This is the running surface of a 230 g toy robot that pushes and steers by its two driven wheels alone.
- The axle's centre is 25.5 mm above the floor.
- The hub has a seat 30 mm across at each end, from 6.4 to 8.3 mm either side of the wheel's middle plane. Between the seats it is 32 mm across.
- The robot's body stands 18 mm inward of the middle plane.
- It must grip smooth indoor floors and run quietly, with dust and fluff about.
- A leaning child puts 15 N on each wheel; the drive resists up to 0.1 N m when the wheel is forced.
- It goes on by hand, without glue, and must not creep off.
- Keep it light.
- Two go on each robot, so 30,000 a year.

Grip comes first, so the material is a soft TPE, injection moulded. The outside is 51 mm across, twice the axle's height, and 18.2 mm wide, which leaves almost 9 mm to the body.

The tyre is hollow between its beads. Filling that ring, from 32 to 45.4 mm across and 13 mm wide, would add about 10 g. A soft hollow piece can be stripped warm off its core, so the undercut needs no slides. The side walls are about 2.6 mm thick and stand on the beads, which carry the load to the hub's seats.

The beads are 29.25 mm across inside, so they stretch by 2.5% on the 30 mm seats and hold by that alone. The hub's raised middle keeps them apart.

A zigzag rib 5.4 mm wide runs unbroken round the middle, so the wheel rolls without bumping from block to block. On each side 27 shoulder blocks, 1 mm high, point into its bends.

The part in FreeCAD (millimetres):

```python
"""Tyre."""

import math
import FreeCAD as App
import Part
from FreeCAD import Vector

TYRE_D, TYRE_W, RIM_D = 51, 18.2, 30
TYRE_WALL, TREAD_DEPTH, TREAD_BLOCKS = 2.6, 1, 27
STRETCH = 0.025  # of a tyre on its seat
TREAD_RIB, TREAD_ZIGZAG, TREAD_GAP = 5.4, 1.4, 1.2

ORIGIN, X, Z = Vector(0, 0, 0), Vector(1, 0, 0), Vector(0, 0, 1)


def about(centre, width):
    return centre - width / 2, centre + width / 2


def outline(points, radii=None):
    """A polygon; radii rounds the corners of these numbers."""
    radii = radii or {}
    corners = []
    for k, p in enumerate(points):
        if k not in radii:
            corners.append((p, None, p))
            continue
        u = (points[k - 1] - p).normalize()
        v = (points[(k + 1) % len(points)] - p).normalize()
        half = u.getAngle(v) / 2
        length = radii[k] / math.tan(half)
        middle = p + (u + v).normalize() * (radii[k] / math.sin(half) - radii[k])
        corners.append((p + u * length, middle, p + v * length))
    edges = []
    for k, (start, middle, end) in enumerate(corners):
        if middle is not None:
            edges.append(Part.Arc(start, middle, end).toShape())
        edges.append(Part.LineSegment(end, corners[(k + 1) % len(corners)][0]).toShape())
    return Part.Face(Part.Wire(edges))


def turned(points, radii=None):
    """A section of (radius, z), revolved about z from the YZ plane."""
    return outline([Vector(0, u, v) for u, v in points], radii).revolve(ORIGIN, Z, 360)


BEAD_Z = TYRE_W / 2 - TYRE_WALL


def make_tyre():
    seat, r, w = RIM_D / 2 * (1 - STRETCH), TYRE_D / 2, TYRE_W / 2
    base, pitch = r - TREAD_DEPTH, 360 / TREAD_BLOCKS
    side = [(seat, w - 0.8), (RIM_D / 2 + 1.2, w - 0.8), (RIM_D / 2 + 1.6, w), (base - 1, w - 0.3), (base - 0.8, w - 0.1), (base - 0.3, w - 0.2), (base, w - 1)]
    crown = [(base - 1, w - 0.5), (r - 0.6, w - 0.5), (r - 0.1, w - 3), (r, TREAD_RIB / 2 + TREAD_ZIGZAG)]
    envelope = turned(crown + [(u, -v) for u, v in crown[::-1]], {1: 1, 6: 1})

    # A shoulder block points into each bend of the zigzag rib.
    half = math.pi * r / TREAD_BLOCKS - TREAD_GAP / 2
    point = (TREAD_RIB - TREAD_ZIGZAG) / 2 + TREAD_GAP
    foot = base - 0.8
    section = [(0, point), (half, point + TREAD_ZIGZAG), (half, w), (-half, w), (-half, point + TREAD_ZIGZAG)]
    block = outline([Vector(foot, y, z) for y, z in section]).extrude(Vector(r + 1 - foot, 0, 0))
    block = block.common(envelope)
    opposite = block.rotated(ORIGIN, X, 180).rotated(ORIGIN, Z, pitch / 2)

    sections = []
    for k in range(3):
        low, high = about(TREAD_ZIGZAG / 2 * (1 if k % 2 else -1), TREAD_RIB)
        inner, outer = base - 0.5, r + 1
        wire = Part.makePolygon([Vector(inner, 0, low), Vector(outer, 0, low), Vector(outer, 0, high), Vector(inner, 0, high), Vector(inner, 0, low)])
        sections.append(wire.rotated(ORIGIN, Z, k * pitch / 2))
    bend = Part.makeLoft(sections, True, True)
    rib = bend.multiFuse([bend.rotated(ORIGIN, Z, k * pitch) for k in range(1, TREAD_BLOCKS)])
    rib = rib.common(envelope)

    tyre = turned(side + [(u, -v) for u, v in side[::-1]])
    hollow = r - TYRE_WALL - 0.2
    tyre = tyre.cut(turned([(seat - 1, -BEAD_Z), (hollow, -BEAD_Z), (hollow, BEAD_Z), (seat - 1, BEAD_Z)], {1: 2, 2: 2}))
    blocks = [b.rotated(ORIGIN, Z, k * pitch) for k in range(TREAD_BLOCKS) for b in (block, opposite)]
    return tyre.multiFuse([rib] + blocks)


result = make_tyre()
Part.show(result)
```
